- Grips a cable sleeve on a swinging robot arm, near its shoulder.
- Datum: an M4 thread in the arm's side face; x toward the elbow, y up, z out of the face.
- The arm's lower edge is at y −27. The face is a Ø20 land round the thread and a 4 mm rim along the edge, with a pocket between.
- One screw only, on a metal sleeve Ø6.5 × 4.6 mm. The guide must not turn about it.
- Cable sleeve: Ø14, its middle at (14, −25, 16), rising 10° toward the elbow. It may not bend under 52 mm radius at its middle line.
- The leads inside are up to Ø7 and already have their plugs on.
- A 3.6 mm cable tie holds the sleeve. Pull about 2 N, reversing at every pick.
- 120 pieces a year.

So few pieces don't repay a mould, and the flared bore with a side slit would need a complicated one. It is printed from PA12 powder, which is tough enough for a small reversing load.

The barrel is 30 mm long and Ø21. A 6 mm waist grips the Ø14 sleeve, and both mouths flare at 45 mm radius. A sleeve lying on that curve bends at 45 + 7 = 52 mm along its middle. The leads can't be threaded through with plugs on, so a 7.5 mm slit lets them in from the side one at a time. The tie runs in a 4.4 mm groove round the barrel and through the web, and draws the slit together.

The foot is 4.6 mm thick, the length of the metal sleeve, so the screw tightens on metal. A cheek 24 mm long hooks 6 mm under the arm's lower edge with 0.2 mm of play, and stops the guide from turning on its single screw.

CAD program (CadQuery, mm):

```python
"""Shoulder cable guide."""

from math import cos, radians, sin, sqrt
import cadquery as cq

COVER_FLANGE = 4.6
LIMITER_L = COVER_FLANGE
LIMITER_HOLE = 6.45
ARM_HALF = 27
BRAID_D = 14
GUIDE_D, GUIDE_L, GUIDE_WAIST, GUIDE_FLARE_R, GUIDE_LIP, GUIDE_SLIT = 21, 30, 6, 45, 0.7, 7.5  # the leads go in one by one through the slit
GUIDE_WEB = 6
GUIDE_WEB_L = 16
GUIDE_FOOT_R = 7
GUIDE_PLAY = 0.2
TIE_SEAT_D = 17.6
TIE_W = 3.6
TIE_T = 1
TIE_PLAY = 0.8
SHOULDER_GUIDE_AT, ARM_GUIDE_RISE, ARM_GUIDE_SLOPE = (14, -25), 16, 10  # from its screw, over the arm's side, degrees
SHOULDER_GUIDE_CHEEK = (24, 3, 6)


def polar(radius, angle):
    return radius * cos(radians(angle)), radius * sin(radians(angle))


GUIDE_MOUTH_R = BRAID_D / 2 + GUIDE_FLARE_R - sqrt(GUIDE_FLARE_R**2 - (GUIDE_L - GUIDE_WAIST) ** 2 / 4)
ARM_GUIDE_WAY = (*polar(1, ARM_GUIDE_SLOPE), 0)
# where the guide's barrel lies in its piece: z along the sleeve, x toward the slit
BARREL = cq.Plane((*SHOULDER_GUIDE_AT, ARM_GUIDE_RISE), (0, 0, 1), ARM_GUIDE_WAY)


def guide_barrel():
    """A waist that grips the sleeve, between two mouths that flare as far as it may bend."""
    waist, mouth = (BRAID_D / 2, GUIDE_WAIST / 2), (GUIDE_MOUTH_R, GUIDE_L / 2)
    return (
        cq.Workplane("XZ")
        .moveTo(BRAID_D / 2, 0)
        .lineTo(*waist)
        .tangentArcPoint(mouth, relative=False)
        .lineTo(GUIDE_D / 2, GUIDE_L / 2)
        .lineTo(GUIDE_D / 2, 0)
        .close()
        .revolve(360, (0, 0, 0), (0, 1, 0))
        .faces(">Z")
        .edges()
        .fillet(GUIDE_LIP)
        .mirror("XY", union=True)
    )


def add_barrel(body, plane):
    """Sets the barrel on a guide's web. Its tie lies in a groove that runs on through the web, and draws the slit together."""
    groove = TIE_W + TIE_PLAY
    bore = cq.Workplane(plane).cylinder(GUIDE_L, GUIDE_D / 2 - GUIDE_LIP - 0.2)
    tie = (
        cq.Workplane(plane)
        .circle(TIE_SEAT_D / 2 + TIE_T + TIE_PLAY)
        .circle(TIE_SEAT_D / 2)
        .extrude(groove / 2, both=True)
    )
    slit = cq.Workplane(plane).box(GUIDE_D, GUIDE_SLIT, GUIDE_L, centered=(False, True, True))
    barrel = guide_barrel().val().moved(cq.Location(plane))
    return body.cut(bore).union(cq.Workplane(obj=barrel)).cut(tie).cut(slit)


def arm_guide(plane, place, *corners):
    """A guide on the arm's open side, with its screw at the origin. corners: of its foot, between the screw and the barrel."""
    dx, dy = polar(GUIDE_WEB_L / 2, ARM_GUIDE_SLOPE)
    ends = [(place[0] + side * dx, place[1] + side * dy) for side in (-1, 1)]
    foot = (
        cq.Workplane("XY")
        .polyline([(0, 0), *corners, *ends])
        .close()
        .offset2D(GUIDE_FOOT_R)
        .extrude(LIMITER_L)
        .faces(">Z")
        .workplane(origin=(0, 0, 0))
        .hole(LIMITER_HOLE)
    )
    web = (
        cq.Workplane("XY")
        .center(*place)
        .slot2D(GUIDE_WEB_L + 2 * GUIDE_WEB, 2 * GUIDE_WEB, ARM_GUIDE_SLOPE)
        .extrude(ARM_GUIDE_RISE)
    )
    return add_barrel(foot.union(web), plane)


length, width, height = SHOULDER_GUIDE_CHEEK
cheek = cq.Workplane("XY").box(length, width, height).translate(
    (0, -ARM_HALF - GUIDE_PLAY - width / 2, -height / 2)
)
guide = arm_guide(BARREL, SHOULDER_GUIDE_AT, (-length / 2, -ARM_HALF)).union(cheek)

result = guide
```
